A small underwater vehicle has a tubular hull with a clear dome at each end. One ring design must join hull and dome at both ends. Distances count outward from the hull's end face.
- Hull: 102 mm outside, seal bore 94 mm from 1.4 to 12 mm deep. A 2 mm pin stands out 2.5 mm, 49 mm below the axis.
- Dome: flat flange, 102 mm outside, 80.1 mm bore, its face at +3 mm, pressed on from outside.
- Bow: a camera carrier seats at -1.5 mm, held by M3 screws from inside at 33.5 mm each side, 6 mm above the axis. Leave an opening 57 mm wide at mid-height and 71 mm high on the centre line.
- Stern: a heat sink seats at -1.5 mm, held by M3 screws from outside at 32 mm each side, 17 mm below the axis.
- Sea water at 2.5 MPa outside, dry inside.
- 500 a year.

The sea pushes the dome inward with 2.5 x π/4 x 102² = 20 kN. The dome's wall, 80 to 90 mm in diameter, stands inside the hull's bore, so this force must cross a 3 mm flange to reach the hull's end. Round the bore that is 20 kN / (π x 94 mm) = 68 N/mm: 23 MPa in shear and, with a lever of 2 mm to the middle of the hull's wall, 68 x 2 x 6 / 3² = 91 MPa in bending. 6061-T6 yields at 240 MPa, so the flange holds. The ring is turned from 6061 and anodised against sea water.

A 93.9 mm spigot enters the hull. Its groove, 90 mm at the root, squeezes a 2.5 mm O-ring to 2 mm. A face groove 1.5 mm deep takes a 2 mm ring for the dome, and a raised 79.7 mm step centres the dome's bore.

Inside, a 6 mm web carries the screws. Its window is 58 mm wide and 76 mm high, which lets the camera carrier through and leaves metal at the sides. Both hole patterns are in every ring: tapped M3 for the camera, 3.4 mm clearance for the heat sink. One part number then serves both ends. A 2.2 mm hole fits over the pin and sets the angle.

The model, in OpenSCAD:

```openscad
// Hull ring.

$fn = 192;

eps = 0.01;

M3 = 3;
HULL_D = 102;
DOWEL_R = 49;
RING_FLANGE = 3;
RING_FACE = 4.5;
RING_BACK = -1.5;
// diameter, x
HULL_RING = [
    [84, -11], [92.9, -11], [93.9, -10], [93.9, -7.8], [90, -7.8], [90, -4.5], [93.9, -4.5], [93.9, 0],
    [HULL_D, 0], [HULL_D, RING_FLANGE], [79.7, RING_FLANGE], [79.7, 4.1], [78.9, RING_FACE],
    [56, RING_FACE], [56, RING_BACK], [84, RING_BACK]
];
RING_WINDOW_D = 76;
RING_WINDOW_W = 58;
RING_WINDOW_R = 4.5;
DOME_GROOVE = [86, 91.4, 1.5];  // inside, outside, depth
CAMERA_SCREWS = [[-33.5, 6], [33.5, 6]];  // y, z
SINK_SCREWS = [[-32, -17], [32, -17]];

// The face that a turned outline encloses.
module half_section(outline) {
    polygon([for (p = outline) [p[0] / 2, p[1]]]);
}

module ring_window() {
    offset(r = RING_WINDOW_R)
        offset(delta = -RING_WINDOW_R)
            intersection() {
                circle(d = RING_WINDOW_D);
                square([RING_WINDOW_W, HULL_D], center = true);
            }
}

module dome_groove() {
    translate([0, 0, RING_FLANGE - DOME_GROOVE[2]])
        linear_extrude(DOME_GROOVE[2] + eps)
            difference() {
                circle(d = DOME_GROOVE[1]);
                circle(d = DOME_GROOVE[0]);
            }
}

module holes(places, d) {
    for (p = places)
        translate([p[0], p[1], RING_BACK - eps])
            cylinder(d = d, h = RING_FACE - RING_BACK + 2 * eps);
}

// Drawn in y and z, with the axis along x
rotate([90, 0, 90])
    difference() {
        rotate_extrude() half_section(HULL_RING);
        linear_extrude(20, center = true) ring_window();
        dome_groove();
        holes(CAMERA_SCREWS, M3);
        holes(SINK_SCREWS, 3.4);
        holes([[0, -DOWEL_R]], 2.2);
    }
```
